Close off the rear of a hip drive, so that neither its circuit board nor its cable can be touched.

The drive's axis is x; y is outward, z up.
- The drive is 88 across and ends in its board at x -17. Plugs need 11 mm behind that.
- M3 threads open to the rear through the board, at y -39, z -13 and y 39, z 13.
- The bracket ahead ends at x 21.5. Its outline is a 94 mm circle, joined by tangents to an 8 mm radius centred at y -36.5, z 31. Carry it on flush.
- The bracket's web, y -54.5 to -44.5, runs back to x -24. Its lower edge rises from z -22 to -2.
- A 4 mm cable leaves the web at x 0, z 30 and passes x -7.5, y -35, z 31.5.
- A fork turns round all this, at radius 48 below and outboard, and is closed at x -41.

It carries no load but knocks. 400 a year.

Only 4 mm lie between the drive's housing at radius 44 and the fork at 48. I give 1 mm to the running gap and 1.5 to the wall, which leaves 1.5 inside at the mouth. A wall that thin, of this shape and at 400 a year, suits injection moulding in PC-ABS.

The cover is a cup that draws off along x, with 0.7° of draft. It starts 0.3 mm behind the bracket and ends at x -40, 1 mm short of the fork's closure. That leaves 21 mm behind the board for the plugs. The outline carries on the bracket's ridge, under which the cable runs.

A notch in the inner flank lets the cover slide on past the web. The two screws go in from behind, through wells with 2 mm of plastic under their heads. They stand so near the wall that the wells are open to the side. The rear edge is rounded by 3 mm.

CAD program (CadQuery, mm):

```python
"""Left hip drum cover."""

import math
import cadquery as cq

HIP_Y = 132.5  # middle of the pelvis to the hip roll axis
HIP_FACE = 74  # output face of the hip pitch drive

# A drive module. Its output face is z = 0, and depths count backward from there.
od = 88
flange = 48
roller = (40, 65, 10, 52, 3.8)  # sealed crossed roller bearing: bore, outside, width, rollers' circle, roller
lip = 2.5  # depth of the shoulders in front of it
ring = (72, 63, 13, 2)  # gear set: outside, pitch circle of the ring, length, flange
stator = (75, 54, 20, 3, 2)  # outside, bore, stack, end winding, bare rim
wall = 2
thread, screw_circle = 3, 81.5

SHIM, COIL_GAP, RIM, PCB = 1, 0.5, 3, 1.6
roller_end = lip + roller[2]
ring_start = roller_end + SHIM
gear_end = ring_start + ring[2]
stack_start = gear_end + wall + COIL_GAP + stator[3]
stack_end = stack_start + stator[2]
housing_end = stack_end + stator[3] + COIL_GAP + wall
board = housing_end + RIM
board_top = board + PCB

HIP_BOSS = 4  # the pelvis covers pass between hip plate and bracket
out = HIP_Y - HIP_FACE - HIP_BOSS
web, low, hood, face = 10, -22, 31, 45
seam, rear, corner, clock = 21.5, -40, 8, 108
THIN = 1.5
PIN_DRAFT = 0.6
SEAM = 0.3  # a raw rim stands back from the parting, which leaves room for the scar of a gate
THREADS = {3: (0.5, 3.4, 5.5, 2.5)}


def polar(r, angle):
    return r * math.cos(math.radians(angle)), r * math.sin(math.radians(angle))


def pear(plane, a, ra, b, rb):
    """Two circles and their common tangents."""
    way = math.degrees(math.atan2(b[1] - a[1], b[0] - a[0]))
    spread = math.degrees(math.acos((ra - rb) / math.dist(a, b)))

    def on(centre, r, angle):
        x, y = polar(r, way + angle)
        return centre[0] + x, centre[1] + y

    return (
        plane.moveTo(*on(a, ra, spread))
        .threePointArc(on(a, ra, 180), on(a, ra, -spread))
        .lineTo(*on(b, rb, -spread))
        .threePointArc(on(b, rb, 0), on(b, rb, spread))
        .close()
    )


def oblong(length, width, radius):
    return cq.Sketch().rect(length, width).vertices().fillet(radius)


def post_d(thread):
    return THREADS[thread][2] + 2.9


def drum_outline(plane, wall=0):
    """The drum with the ridge over its cable, seen along the roll axis."""
    return pear(plane, (0, 0), od / 2 + 3 - wall, (out - web - corner, hood), corner - wall)


def drum_screws():
    screws = []
    for angle in (90, 270):
        y, z = polar(screw_circle / 2, clock + angle)
        screws.append(cq.Workplane(cq.Plane((face - board_top, y, z), (0, y, z), (-1, 0, 0))))
    return screws


r = flange / 2
mouth, top = seam - SEAM, hood + corner - 1
long = mouth - rear
at = cq.Workplane(cq.Plane((mouth, 0, 0), (0, -1, 0), (-1, 0, 0)))
hole_d, head_d = THREADS[thread][1:3]
post = post_d(thread)

outside = drum_outline(at).extrude(long, taper=0.7).faces("<X").edges().fillet(3)
room = (
    drum_outline(at.workplane(offset=-1), THIN)
    .extrude(long - THIN + 1, taper=0.7)
    .faces("<X").edges().fillet(3 - THIN)
)

for s in drum_screws():
    scallop = (
        s.workplane(offset=2).center(4, 0)
        .placeSketch(oblong(head_d + 8.5, head_d + 0.5, 2.4))
        .extrude(40, taper=-PIN_DRAFT)
    )
    hole = s.workplane(offset=-1).circle(hole_d / 2).extrude(4)
    outside = outside.cut(scallop).cut(hole)
    pad = s.center(4, 0).placeSketch(oblong(post + 8, post, 3.6)).extrude(40, taper=-PIN_DRAFT)
    room = room.cut(pad)

# notch for the bracket
notch = (
    cq.Workplane("XZ", origin=(0, web - out + 5, 0))
    .polyline([(mouth + 1, low - 0.9), (-r - 1, -2.5), (-r - 1, top - 2.5), (mouth + 1, top - 1.6)])
    .close()
    .extrude(web + 10)
)
room = room.union(notch)

result = outside.cut(room)
```
